Bearing for the coarse focus shaft, in a 16.00 mm hole of a cast wall. Datum: the wall's outer face and the shaft axis; angles run counterclockwise from the rack, seen from outside.

Inside: the bronze shaft is 7.96 mm. Its 11 mm pinion lies 10 to 18.5 deep and meets a rack whose teeth reach to 4.5 from the axis. A 12 x 21 thrust bearing rests on your part 20.2 deep.

Outside: an M20 x 1.5 nut works from 5.5 to 14 out, its foot at 2.5. Its 3 mm lever, 4.9 out, swings from 45° to 110° and must stop there. A clamping ring, 40 bore, sits 6.6 to 13.9 out. Its 3 mm pin, at radius 23, reaches in to 3.5 and must stop at 300° and 357°. Room: 54 across, 14.5 out.

Nut and bearing squeeze the part with 156 N; the rack pushes with 100 N. Slow, turned by hand or motor. 150 yearly.

One turned brass piece does it all, because shaft, nut, ring and thrust bearing must share an axis. Brass bears a slow bronze shaft directly: 100 N on a bore of 8 x 11.5 mm is 1.1 MPa on average, more at the inner edge.

Inside the wall the bush becomes a case round the pinion, 15.98 outside and 12.4 inside. It is cut away 4.2 mm from the axis, so the rack's teeth pass with 0.3 mm to spare. The 56 mm² left carries 156 N at 3 MPa on average.

Outside, a 52 mm flange, 6.5 thick, takes two sunk M3 screws. A window in it ends the lever's swing, and a 3.6 mm groove at radius 23 ends the pin's. Above the flange a 39.96 mm seat guides the ring, with the nut's thread inside it. Blackening adds almost nothing to these fits.

The model, in FreeCAD:

```python
"""Coarse bush. z runs outward from the wall's outer face; x lies 45° counterclockwise from the rack, so angles here are 45° less than the brief's."""

import math
import FreeCAD as App
import Part
from FreeCAD import Vector

CLEARANCE = {2: 2.4, 2.5: 2.9, 3: 3.4, 4: 4.5, 5: 5.5, 6: 6.6}
COUNTERBORE = {2.5: 5, 3: 6.5, 4: 8, 5: 10}
UP = Vector(0, 0, 1)
SIDES = (-1, 1)


def sin(angle):
    return math.sin(math.radians(angle))


def at(radius, angle, on=0, z=0):
    return App.Rotation(UP, angle).multVec(Vector(radius, on, z))


STAND_HALF = 45
KNOB_X = -101
MODULE = 0.5
RACK_PINION_TEETH = 20
COARSE_D = 8
BUSH_D = 16
FIT = 0.04
BUSH_FLANGE, BUSH_INNER, RING_D = 14, 35.2, 52
FOCUS_TURN = 360 / (math.pi * MODULE * RACK_PINION_TEETH)  # degrees of the coarse knob for each millimetre
CLUTCH_JOURNAL = 12
CASE_END = -24.8
TENSION_D = 20
TENSION_PITCH = 1.5
TENSION_FLOOR = 2
TENSION_THREAD = 5
TENSION_SWING = 65
LEVER_ANGLE = 65
LEVER_WAY = 7.3
STOP_SEAT = 40
STOP_Z = 6.5
STOP_PIN_ANGLE = 255
STOP_PIN_R = 23
STOP_GROOVE = 3.6
STOP_LIMITS = (2.2, -2.8)
STOP_SWING = (STOP_LIMITS[0] - STOP_LIMITS[1]) * FOCUS_TURN
RACK_PITCH_X = KNOB_X - MODULE * RACK_PINION_TEETH / 2
BUSH_TURN, LEVER_MIDDLE = 135, LEVER_ANGLE - TENSION_SWING / 2
BUSH_HOLES = [at(15.5, LEVER_MIDDLE + s * 115, z=6) for s in SIDES]


def prism(face, start, end):
    return face.translated(UP * start).extrude(UP * (end - start))


def turned(profile):
    """Revolves (diameter, z) corners about z."""
    points = [Vector(d / 2, 0, z) for d, z in profile]
    return Part.Face(Part.makePolygon(points + points[:1])).revolve(Vector(0, 0, 0), UP, 360)


def counterbored(places, size, above, depth):
    cutters = []
    for place in places:
        cutters.append(Part.makeCylinder(COUNTERBORE[size] / 2, above, place))
        cutters.append(Part.makeCylinder(CLEARANCE[size] / 2, depth, place - UP * depth))
    return cutters


def arc_slot(r, start, end, wide):
    """The face of a round-ended slot along an arc about the origin."""
    inner, outer, middle = r - wide / 2, r + wide / 2, (start + end) / 2
    arcs = [(at(outer, start), at(outer, middle), at(outer, end)), (at(outer, end), at(r, end, wide / 2), at(inner, end)),
            (at(inner, end), at(inner, middle), at(inner, start)), (at(inner, start), at(r, start, -wide / 2), at(outer, start))]
    return Part.Face(Part.Wire([Part.Arc(*arc).toShape() for arc in arcs]))


def lever_way():
    """The window of the tension lever; its outer corners end the swing."""
    half = RING_D / 2 * sin(TENSION_SWING / 2 + math.degrees(math.asin(3.06 / RING_D)))
    hub, radius = BUSH_D / 2 + 0.4, 3.1
    # centres of the roundings at the hub and at the outer corner
    root = Vector(radius, math.sqrt((hub + radius) ** 2 - radius ** 2), 0)
    corner = Vector(radius, half - radius, 0)
    inward = root * (-1 / (hub + radius))
    touch = root + inward * radius
    root_middle = root + (inward + Vector(-1, 0, 0)).normalize() * radius
    corner_middle = corner + Vector(-1, 1, 0).normalize() * radius

    edges = []
    for s in SIDES:
        def side(x, y):
            return Vector(x, s * y, 0)

        edges += [
            Part.LineSegment(side(RING_D, half), side(radius, half)).toShape(),
            Part.Arc(side(radius, half), side(corner_middle.x, corner_middle.y), side(0, corner.y)).toShape(),
            Part.LineSegment(side(0, corner.y), side(0, root.y)).toShape(),
            Part.Arc(side(0, root.y), side(root_middle.x, root_middle.y), side(touch.x, touch.y)).toShape(),
        ]
    edges.append(Part.Arc(touch, Vector(hub, 0, 0), Vector(touch.x, -touch.y, 0)).toShape())
    edges.append(Part.LineSegment(Vector(RING_D, -half, 0), Vector(RING_D, half, 0)).toShape())
    window = Part.Face(Part.Wire(Part.sortEdges(edges)[0]))
    return window.rotated(Vector(0, 0, 0), UP, LEVER_MIDDLE)


def rack_way():
    """What is cut off the pinion's case, so that the rack meets the pinion."""
    u0, u1, v = -BUSH_D, RACK_PITCH_X + MODULE + 0.3 - KNOB_X, BUSH_D / 2
    points = [Vector(u0, -v, 0), Vector(u1, -v, 0), Vector(u1, v, 0), Vector(u0, v, 0), Vector(u0, -v, 0)]
    return Part.Face(Part.makePolygon(points)).rotated(Vector(0, 0, 0), UP, BUSH_TURN)


def stop_groove(start, end):
    """A groove whose ends the focus stop's pin meets at these angles."""
    spare = math.degrees((STOP_GROOVE - 3) / 2 / STOP_PIN_R)
    return arc_slot(STOP_PIN_R, start + spare, end - spare, STOP_GROOVE)


def bush_groove():
    return stop_groove(STOP_PIN_ANGLE, STOP_PIN_ANGLE + STOP_SWING)


def make_coarse_bush():
    """The coarse shaft's bearing, with the pinion's case inside and the seats of the tension nut and the stop ring outside."""
    d, case, room, inner = BUSH_D - 0.02, -CASE_END - STAND_HALF, CLUTCH_JOURNAL + 0.4, BUSH_INNER - STAND_HALF
    seat, core = STOP_SEAT - FIT, TENSION_D - TENSION_PITCH
    piece = turned([(room, case), (d - 0.6, case), (d, case + 0.3), (d, 0), (RING_D, 0), (RING_D, STOP_Z), (seat, STOP_Z), (seat, BUSH_FLANGE - 0.5), (seat - 1, BUSH_FLANGE), (TENSION_D, BUSH_FLANGE),
                    (TENSION_D, TENSION_THREAD), (core, TENSION_THREAD), (core, TENSION_FLOOR), (COARSE_D, TENSION_FLOOR), (COARSE_D, inner + 0.3), (room, inner + 0.3)])
    cutters = [
        prism(rack_way(), case, inner),
        prism(lever_way(), 0, LEVER_WAY),
        prism(bush_groove(), STOP_Z - 3 - 0.3, STOP_Z),
        *counterbored(BUSH_HOLES, 3, BUSH_FLANGE - 6, 6),
    ]
    for cutter in cutters:
        piece = piece.cut(cutter)
    return piece.removeSplitter()


result = make_coarse_bush()
Part.show(result)
```
